A row of needles in a plate washer has to be levelled once, in the finished machine. The needle head hangs on a fixed pin at its right end. This part carries its left end, 100 mm away, and sets its height.

- It turns in a 4.5 mm hole through an arm 8 mm thick and 8 mm high, and goes in from the back.
- In front it enters a level slot in the head, 3.05 mm high and 3.5 mm deep, with 1 mm of side play each way.
- Adjustment: 0.5 mm up and down, by fingers from the back.
- An M3 set screw then presses on it from the arm's end and locks it.
- Load: 2.8 N at most.
- Salt water, no coating that can chip. 300 a year.

Half a turn must move the head through its whole 1 mm, so the nose stands 0.5 mm off the body's axis. The slot in the head takes up the sideways part of that movement.

The part is turned from 316 stainless bar, which needs no coating here, and the nose is milled off centre afterwards. Bare 303 would not meet the need for salt water: the sulphur that makes it cut easily also lets it pit, above all in the narrow gap round the body. 316 is slower to turn, which matters little at 300 a year. The body is 4.47 mm in diameter and 8 mm long, as long as its hole, and turns with 0.03 mm of play. The nose is 3 mm in diameter and 3 mm long. At its farthest it reaches 2 mm from the body's axis, inside the body's own radius of 2.24 mm, so the whole pin passes through the hole from the back.

A head 6 mm in diameter and 3 mm high stops it against the arm and gives the fingers a grip. It stays within the arm's 8 mm height. The set screw bears on the plain body.

The part in CadQuery (millimetres):

```python
"""Eccentric, of bare 316 stainless. Turned by its head, which is knurled but drawn plain, it raises or lowers the manifold's left end; a set screw in the arm's tip then locks it."""

import cadquery as cq

LEAD_IN = 0.4
DOWEL = (3, 10)
GAP = 0.3
HANG_L = 3
ECCENTRIC_D, ECCENTRIC_HEAD, THROW = 4.5, (6, 3), 0.5  # it levels the needle row by 0.5 either way
ECCENTRIC_BODY = ECCENTRIC_D - 0.03
ARM_T = 8

head, high = ECCENTRIC_HEAD
body = cq.Workplane("XY").circle(ECCENTRIC_BODY / 2).extrude(-ARM_T)
pin = (
    cq.Workplane("XY", origin=(THROW, 0, -ARM_T))
    .circle(DOWEL[0] / 2)
    .extrude(-HANG_L)
    .faces("<Z")
    .edges()
    .chamfer(GAP)
)

result = (
    cq.Workplane("XY")
    .circle(head / 2)
    .extrude(high)
    .faces(">Z")
    .edges()
    .chamfer(LEAD_IN)
    .union(body)
    .union(pin)
)
```
